Needed, 400 a year: the piece between a robot's wrist body, its last reducer and the 100 W motor that drives it, all on one axis. The wrist's neck is Ø78, with a pilot bore of Ø62, 3 deep, and eight M3 tapped holes on Ø70. The reducer has the same flange diameter and bolt circle, and a rear cover of Ø54, less 0.03 for play, that stands 2 proud and centres it. The motor lies inside the neck: its mounting face is 2.5 below the neck's face, with a pilot of Ø30 × 3 and four M4 screws on Ø46 at 45°, which reach 5 beyond its flange. The joint passes up to 74 N m of bending and 34 N m of torque. Coolant mist must not get in, and the wrist's tilt needs a visible zero mark on this edge.

Three round neighbours meet here, so the adapter is turned from 6061-T6, which keeps their pilots concentric, and is then drilled and painted with the fits masked.

A spigot of Ø61.97, 2.5 long, centres it in the neck and brings the motor's face to its place. The flange is Ø78 like its neighbours and 6 thick. Eight M3 screws pass through it from the reducer into the wrist, so the bending and the torque go through a solid clamped ring and not through the motor's threads.

A recess of Ø54, 2.2 deep, takes the proud cover: it centres the reducer with 0.03 of play, and is 0.2 deeper than the cover is high. That leaves 6.3 of metal for the motor's M4 threads, which need 5. The Ø30 bore runs right through, as motor pilot and passage for the shaft. An O-ring of 58 × 1.5 in a face groove, inside the bolt circle, seals the joint to the reducer. The neck's side has no room for another: only 2.3 of metal lies between the screw holes and the pilot, and a groove for the same cord is 2.1 wide. Left bare, that metal wouldn't keep out mist that creeps down the screws, so this face is bedded in flange sealant when the adapter is fitted, with an unbroken film between holes and pilot. Whoever opens the joint cleans both faces and beds them afresh. The zero mark is a 4 mm notch in the rim.

The part in CadQuery (millimetres):

```python
"""J6 adapter, for the robot's last axis.

The motor's face lies at Z = 0, so the neck's face is at Z = 2.5. Z points toward the reducer, and X along the axis of the wrist's tilt.
The flange is bedded on the neck's face in flange sealant, which isn't drawn.
"""

import cadquery as cq

CLEARANCE = {3: 3.4}
LEAD_IN = 0.5
PLAY = 0.03

# AC servo
SERVO_PILOT = 30
SERVO_PCD = 46
SERVO_SCREW = 4

# strain wave reducer
UNIT_FLANGE = 78
UNIT_COVER = 54
UNIT_CASE_PCD = 70
UNIT_CASE_SCREW = 3

RECESS_DEPTH = 2.2  # over a reducer's cover
MARK_D, MARK_DEPTH = 4, 4  # each axis has a pair of zero marks; they find the motor's turn, and its encoder gives the rest
ADAPTER_T = 6
ADAPTER_PILOT, ADAPTER_SPIGOT = 62, 2.5
J6_O_RING = (58, 1.5)


def face_groove(o_ring, face):
    """The corners of an O-ring's groove, from outside in: it squeezes the cord by a quarter."""
    hole, cord = o_ring
    outer, inner = hole / 2 + 1.2 * cord, hole / 2 - 0.2 * cord
    return [(outer, face), (outer, face - 0.75 * cord), (inner, face - 0.75 * cord), (inner, face)]


ADAPTER_TOP = ADAPTER_SPIGOT + ADAPTER_T
RECESS_FLOOR = ADAPTER_TOP - RECESS_DEPTH
BORE_R = SERVO_PILOT / 2
SPIGOT_R = (ADAPTER_PILOT - PLAY) / 2
FLANGE_R = UNIT_FLANGE / 2
RECESS_R = UNIT_COVER / 2

# section (radius, height), with lead-ins at the bore, the spigot and the recess
J6_ADAPTER = [
    (BORE_R + LEAD_IN, 0),
    (SPIGOT_R - LEAD_IN, 0),
    (SPIGOT_R, LEAD_IN),
    (SPIGOT_R, ADAPTER_SPIGOT),
    (FLANGE_R, ADAPTER_SPIGOT),
    (FLANGE_R, ADAPTER_TOP),
    *face_groove(J6_O_RING, ADAPTER_TOP),
    (RECESS_R + LEAD_IN, ADAPTER_TOP),
    (RECESS_R, ADAPTER_TOP - LEAD_IN),
    (RECESS_R, RECESS_FLOOR),
    (BORE_R, RECESS_FLOOR),
    (BORE_R, LEAD_IN),
]

top = cq.Workplane("XY", origin=(0, 0, ADAPTER_TOP))

adapter = cq.Workplane("XZ").polyline(J6_ADAPTER).close().revolve(360, (0, 0, 0), (0, 1, 0))

# clearance holes for the reducer's case screws
adapter = (
    adapter.copyWorkplane(top)
    .polarArray(UNIT_CASE_PCD / 2, 0, 360, 8)
    .circle(CLEARANCE[UNIT_CASE_SCREW] / 2)
    .cutBlind(-ADAPTER_T)
)

# threads for the motor's screws, drawn at their full diameter
adapter = (
    adapter.copyWorkplane(cq.Workplane("XY"))
    .polarArray(SERVO_PCD / 2, 45, 360, 4)
    .circle(SERVO_SCREW / 2)
    .cutBlind(RECESS_FLOOR)
)

# zero mark of the wrist's tilt
adapter = (
    adapter.copyWorkplane(top)
    .pushPoints([((UNIT_FLANGE + 1.6) / 2, 0)])
    .circle(MARK_D / 2)
    .cutBlind(-MARK_DEPTH)
)

result = adapter
```
